Between two sensed hinges over the little finger, a glove's mechanism needs an arm with a fork at one end and a hub at the other. The fork's axis is Z at the origin: a hub 7.4 mm over its shoulders turns there in flanged bearings (7 mm outside, flanges at z = ±5.9) and stops on a flat at y = -3.2, and an 11.5 mm square sensor cover, turned 10° anticlockwise, lies on z = 5.9, held by two M1.6 screws at (4.5, -3.2) and (-4.5, 3.2); the arm's own hub is at (40.4, -11.6), on a flatted 3 mm shaft between bearing rings 7.4 mm apart, and must leave its neighbour's fork along the direction (-0.95, -0.30), swinging 126° between stops on that fork's floor, 3.2 mm from the axis, with this direction 40° to 166° anticlockwise from the floor. A flat cable 2.4 mm wide has to lie along the arm, the fingertip takes 10 N up to 95 mm from the arm's hub, and 200 are made a year.

The heading at the hub does not point at the fork: it is 33.5° off the straight line to the fork's axis. I join the two with a single arc that leaves the hub along the given direction, so the arm has no corner to concentrate stress. It is milled from 7075-T6.

The arm is 4.4 mm deep and 7 mm wide. A groove 2.7 mm wide and 1.5 mm deep takes the cable on the sensor's side. The same groove on the other face lightens the arm and leaves a balanced H section. With 10 N at 95 mm, the weaker direction sees 950 / 18 mm³ = 53 MPa, a tenth of the yield. A sideways push also twists the arm, as the fingertip can stand square to it: 950 N·mm on the 4 x 4.4 mm core gives about 63 MPa of shear, a little over a fifth of the 290 MPa at which the alloy yields in shear, so the section holds.

The fork is a square block with cheeks 1.8 mm thick and 8.2 mm apart, turned to match its cover. The hub has two ears centred 5.6 mm out, which land on the neighbour's floor at the ends of the swing. Its 4.5 mm shoulders touch only the inner rings, and a flat in the bore keys the shaft.

The part in build123d (millimetres):

```python
"""Curved arm."""

import math
from build123d import *

INNER = 3.5  # half the width of a barrel
GAP = 4.1  # half the room between two cheeks
OUTER = 5.9  # outer face of a fork's cheek
POST = 4.0  # depth of a post, which this arm does without
BARREL_R = 2.8
BLEND = 2.1  # inside corners, for a 4 mm cutter
BLOCK, BLOCK_R = 11.5, 1.5
FLOOR = 3.2  # from a sensed pivot to the floor of its fork
SLOT_BACK = 9.4
BLOCK_EAR = (5.6, 1.2)
COVER_SCREW, COVER_TAPPED = 3.9, (2.6, 3.2)
EYE_AT = 5.7
EYE_D = 4.2
EYE_DEEP = 5.5
EYE_POINT = EYE_D / 2 / math.tan(math.radians(59))
LEAD_IN, FINE_LEAD_IN = 0.3, 0.2  # at the mouth of every seat
BEARING_D = 7
BEARING_WIDE = 3
BEARING_LIP = 0.8
RING_FACE = OUTER + BEARING_LIP - BEARING_WIDE  # from the middle of a fork to its bearings
BEARING_BOND = 0.03
SHAFT_SEAT = 3.0
SHAFT_FLAT = 1.3
SHOULDER_D = 4.5  # of the hub's shoulders, which touch the inner rings only
BUSH_D = 4.0
M16 = 1.6
ARM_SWING = (40, 166)
ARM_LONG, ARM_LEAD, ARM_DEEP, ARM_GROOVE = 42, 33.5, 4.4, (2.7, 1.5, (0.2, 0.8))
ARM_END_BLOCK, ARM_END_SKEW, ARM_END = -74, 280, (1.8, -4.8)
TAP_DRILL = 1.25


def polar(length, angle):
    return Vector(length * math.cos(math.radians(angle)), length * math.sin(math.radians(angle)))


def turn(angle):
    return Rot(0, 0, angle)


def at(frame, *point):
    """A point of that frame, in the frame's parent."""
    return (frame * Pos(*point)).position


def block_frame(point, opening):
    return Pos(*point) * turn(opening - 90)


def seen_from(frame, *points):
    return [at(frame.inverse(), Vector(p)) for p in points]


ARM_END_FRAME = block_frame(polar(ARM_LONG, -ARM_LEAD), ARM_END_BLOCK - ARM_LEAD)


def belt(*discs):
    """The outline of a belt round discs (centre, radius), counter-clockwise."""
    discs = [(Vector(c), r) for c, r in discs]
    pairs = list(zip(discs, discs[1:] + discs[:1]))
    out = [math.degrees(math.atan2((b - a).Y, (b - a).X) - math.acos((ra - rb) / (b - a).length)) for (a, ra), (b, rb) in pairs]
    with BuildSketch() as outline:
        with BuildLine():
            for k, ((a, ra), (b, rb)) in enumerate(pairs):
                CenterArc(a, ra, out[k - 1], (out[k] - out[k - 1]) % 360)
                Line(a + polar(ra, out[k]), b + polar(rb, out[k]))
        make_face()
    return outline.sketch


def discs(radius, *centres):
    with BuildSketch() as outline:
        with Locations(*centres):
            Circle(radius)
    return outline.sketch


def blended(*shapes, radius=BLEND):
    """The shapes as one outline, its inside corners rounded for the cutter."""
    with BuildSketch() as outline:
        add(shapes)
        offset(amount=radius)
        offset(amount=-radius)
    return outline.sketch


def hub(swing, ears=(BLOCK_EAR, BLOCK_EAR)):
    """A sensed hub, its link along X: the first ear meets the fork's floor at the top of the swing, the second at its bottom."""
    dips = [math.degrees(math.asin((FLOOR - radius) / reach)) for reach, radius in ears]
    with BuildSketch() as outline:
        for (reach, radius), angle in zip(ears, (180 + dips[0] - swing[1], -dips[1] - swing[0])):
            add(belt(((0, 0), BARREL_R), (polar(reach, angle), radius)))
    return outline.sketch


def block(skew=0):
    with BuildSketch() as outline:
        RectangleRounded(BLOCK, BLOCK, BLOCK_R, rotation=skew)
    return outline.sketch


def slot(start, end, half=GAP, low=-FLOOR, high=BLOCK, radius=BLEND):
    """The room between two cheeks or rails, milled along Y."""
    with BuildPart() as room:
        with BuildSketch(Plane.XZ.offset(-high)):
            with Locations(((start + end) / 2, 0)):
                RectangleRounded(end - start, 2 * half, radius) if radius < half else SlotOverall(end - start, 2 * half)
        extrude(amount=high - low)
    return room.part


def block_slot():
    return slot(-SLOT_BACK, SLOT_BACK)


def cover_screws(skew):
    return [at(turn(skew), s * COVER_SCREW, s * COVER_SCREW) for s in (1, -1)]


def revolved(*points):
    with BuildPart() as piece:
        with BuildSketch(Plane.XZ):
            Polygon(*points, align=None)
        revolve(axis=Axis.Z)
    return piece.part


def seats(d, *centres, half=INNER):
    """Reamed through holes with a lead-in at both mouths."""
    r = d / 2
    seat = revolved((0, -half), (r + LEAD_IN, -half), (r, LEAD_IN - half), (r, half - LEAD_IN), (r + LEAD_IN, half), (0, half))
    return [Pos(Vector(c)) * seat for c in centres or [(0, 0)]]


def keyed_bore(half, both=True):
    """A hub's bore: its flat looks along the link, and it has a lead-in at both mouths, or at the upper one."""
    mouth = SHAFT_SEAT / 2 + FINE_LEAD_IN
    lead_in = revolved((0, half - mouth), (mouth, half), (0, half))
    with BuildPart() as bore:
        with BuildSketch():
            Circle(SHAFT_SEAT / 2)
            add(rectangle(SHAFT_FLAT, SHAFT_SEAT, -SHAFT_SEAT, SHAFT_SEAT), mode=Mode.SUBTRACT)
        extrude(amount=half, both=True)
        add([lead_in, Rot(180, 0, 0) * lead_in][:1 + both])
    return bore.part


def shouldered(piece, frame=Pos()):
    """The piece with a hub's bore, and a shoulder on each face for an inner ring."""
    with BuildPart() as link:
        add(piece)
        extrude(discs(SHOULDER_D / 2, frame.position), amount=RING_FACE, both=True)
        add(frame * keyed_bore(RING_FACE), mode=Mode.SUBTRACT)
    return link.part


def eye_frame(foot, head):
    """In the middle of a post, under its head, with Z the way that the cable runs through."""
    up = (head - foot).normalized()
    return Plane(head - up * EYE_AT, (0, 0, 1), (up.Y, -up.X, 0)).location


def post_eye(foot, head, deep=EYE_DEEP):
    """Drilled from behind the post, until the drill's point is that far past its middle."""
    r = EYE_D / 2
    return eye_frame(foot, head) * revolved((0, -2 * BARREL_R), (r, -2 * BARREL_R), (r, deep - EYE_POINT), (0, deep))


def sensor_holes(skew):
    """Two bearing seats in line, and the tapped holes of the cover."""
    with BuildPart() as holes:
        add(seats(BEARING_D + BEARING_BOND, half=OUTER))
        for d, deep in zip((M16, TAP_DRILL), COVER_TAPPED):
            with BuildSketch(Plane.XY.offset(OUTER)):
                add(discs(d / 2, *cover_screws(skew)))
            extrude(amount=-deep)
    return holes.part


def block_fork(*inner, skew=90, posts=(), radius=BLEND):
    """A plain sensed hinge: a square block, slotted for a hub, on an inner plate."""
    with BuildPart() as link:
        extrude(block(skew), amount=OUTER, both=True)
        if inner:
            extrude(blended(block(skew), *inner, radius=radius), amount=INNER, both=True)
        add([block_slot(), sensor_holes(skew)], mode=Mode.SUBTRACT)
        if posts:
            add([*seats(BUSH_D, *posts), post_eye(*posts, POST)], mode=Mode.SUBTRACT)
    return link.part


def arm_path():
    """The curved arm leaves its hub straight ahead."""
    first, ahead = seen_from(ARM_END_FRAME, (0, 0), (1, 0))
    return Edge.make_tangent_arc(first, ahead - first, Vector(ARM_END))


def arm_strip(wide, start=0.0, end=1.0):
    with BuildSketch() as strip:
        SlotArc(arm_path().trim(start, end), wide)
    return strip.sketch


def rectangle(x0, x1, y0, y1):
    with BuildSketch() as outline:
        with Locations((x0, y0)):
            Rectangle(x1 - x0, y1 - y0, align=Align.MIN)
    return outline.sketch


with BuildPart() as arm:
    add(block_fork(arm_strip(ARM_DEEP), ARM_END_FRAME.inverse() * hub(ARM_SWING), skew=ARM_END_SKEW))
    for side in (1, -1):
        with BuildSketch(Plane.XY.offset(side * INNER)):
            add(arm_strip(ARM_GROOVE[0], *ARM_GROOVE[2]))
        extrude(amount=-side * ARM_GROOVE[1], mode=Mode.SUBTRACT)

result = shouldered(arm.part, ARM_END_FRAME.inverse())
```
